We need the pinion that drives the output of a miniature servo, at 93 mN m when stalled. It meshes with a 23-tooth nylon wheel of module 0.5, 25 degrees, shifted -0.3 and 3.8 mm wide, on a centre distance of 7.75 mm and at a ratio of 2.875:1. It turns on a fixed, greased steel pin of 1.5 mm. A separate toothed wheel with a 3.00 mm bore, straight for 1.7 mm, is fixed to its upper end and must clear the nylon wheel by 0.3 mm. Between the thrust faces below and above there is 5.9 mm. Yearly quantity is 30,000.

The ratio gives eight teeth, and so few at module 0.5 leave little metal over a 1.5 mm pin. Shifted +0.3, the root circle is 3.05 mm across, with 0.77 mm of wall round the reamed 1.51 mm bore. That wall is why I use brass and not nylon. C360 turns and hobs cleanly.

The toothed part is 4.1 mm long: 3.8 mm for the mesh and 0.3 mm to hold the upper wheel clear. A hob needs room to run out, and a wheel in one piece with the pinion would block it. So the pinion ends in a plain hub, 3.02 mm across and 1.7 mm long, just under the roots, and the hob passes over it.

The wheel is then pressed on against the ends of the teeth. Even at 50 MPa of contact pressure and a friction of 0.15, the joint holds about 160 mN m against the 93 it needs. A 0.15 mm chamfer starts the press. The 0.02 mm of interference closes the bore inside the hub by about 0.01 mm, which is all its play on the pin, so the 1.51 mm reamer must be run through again once the wheel is on.

The part in CadQuery (millimetres):

```python
"""Fourth pinion. From the shoulder on which its wheel is pressed."""

import math
import cadquery as cq

PLAY = 0.05  # at thrust faces
COVER_Z = 15.6
BACKLASH = 0.03
PINION_4 = (0.5, 8, 0.3, 0.08, BACKLASH, 25)  # module, count, shift, trim, backlash, angle
FACE_1 = 0.8
FACE_2 = 1
FACE_3 = 1.2
OUTPUT_FACE = 3.8
GEAR_GAP = 6 * PLAY  # between gears that pass each other: twice the end float on a pin, which has three thrust faces
WHEEL_1_Z = COVER_Z + GEAR_GAP
WHEEL_2_Z = WHEEL_1_Z + FACE_1 + GEAR_GAP
WHEEL_3_Z = WHEEL_2_Z + FACE_2 + GEAR_GAP
OUTPUT_Z = WHEEL_3_Z + FACE_3 + GEAR_GAP
WHEEL_4_Z = OUTPUT_Z + OUTPUT_FACE + GEAR_GAP
HUB_4_D, HUB_4_L, HUB_4_PRESS = 3, 1.7, 0.02  # the fourth gear bears the most: a brass wheel pressed on a brass pinion
PIN_CHAMFER = 0.15
GEAR_BORE = 1.51


def polar(radius, degrees):
    return radius * math.cos(math.radians(degrees)), radius * math.sin(math.radians(degrees))


def gear_outline(module, count, shift, trim, backlash, angle):
    """Involute teeth with full round roots, the first on +x."""
    pressure = math.radians(angle)
    pitch_r, step = module * count / 2, 360 / count
    base_r = pitch_r * math.cos(pressure)
    tip_r = module * (count / 2 + 1 + shift - trim)
    root_r = module * (count / 2 - 1.25 + shift)
    thickness = module * (math.pi / 2 + 2 * shift * math.tan(pressure)) - backlash / 2

    def half_angle(radius):
        roll = math.acos(min(base_r / radius, 1))
        return math.degrees(thickness / (2 * pitch_r) + math.tan(pressure) - pressure - math.tan(roll) + roll)

    def to_flank(radius):
        """From the middle of a gap at this radius: the distance to the flank, and the radius at which it is nearest. Inside the base circle the flank is radial."""
        gap = math.radians(step / 2 - half_angle(base_r))
        if radius * math.cos(gap) < base_r:
            return radius * math.sin(gap), radius * math.cos(gap)
        distance = base_r * math.radians(step / 2 - half_angle(radius))
        return distance, math.hypot(base_r, math.sqrt(radius**2 - base_r**2) - distance)

    # The root is one arc that touches the root circle and runs into both flanks without a corner
    round_r = 0
    for _ in range(20):
        round_r, foot_r = to_flank(root_r + round_r)
    start_r = max(base_r, foot_r)
    radii = [start_r + (tip_r - start_r) * (k / 6) ** 1.5 for k in range(7)]
    outline = cq.Workplane("XY").moveTo(*polar(foot_r, -half_angle(foot_r)))
    for k in range(count):
        middle = k * step
        if start_r > foot_r:
            outline = outline.lineTo(*polar(start_r, middle - half_angle(start_r)))
        outline = (
            outline.spline([polar(r, middle - half_angle(r)) for r in radii[1:]], includeCurrent=True)
            .threePointArc(polar(tip_r, middle), polar(tip_r, middle + half_angle(tip_r)))
            .spline([polar(r, middle + half_angle(r)) for r in reversed(radii[:-1])], includeCurrent=True)
        )
        if start_r > foot_r:
            outline = outline.lineTo(*polar(foot_r, middle + half_angle(foot_r)))
        outline = outline.threePointArc(polar(root_r, middle + step / 2), polar(foot_r, middle + step - half_angle(foot_r)))
    return outline.close()


hub = cq.Workplane("XY").circle((HUB_4_D + HUB_4_PRESS) / 2).extrude(HUB_4_L).faces(">Z").edges().chamfer(PIN_CHAMFER)

result = (
    gear_outline(*PINION_4)
    .extrude(OUTPUT_Z - WHEEL_4_Z)
    .union(hub)
    .faces(">Z")
    .workplane(origin=(0, 0, HUB_4_L))
    .hole(GEAR_BORE)
)
```
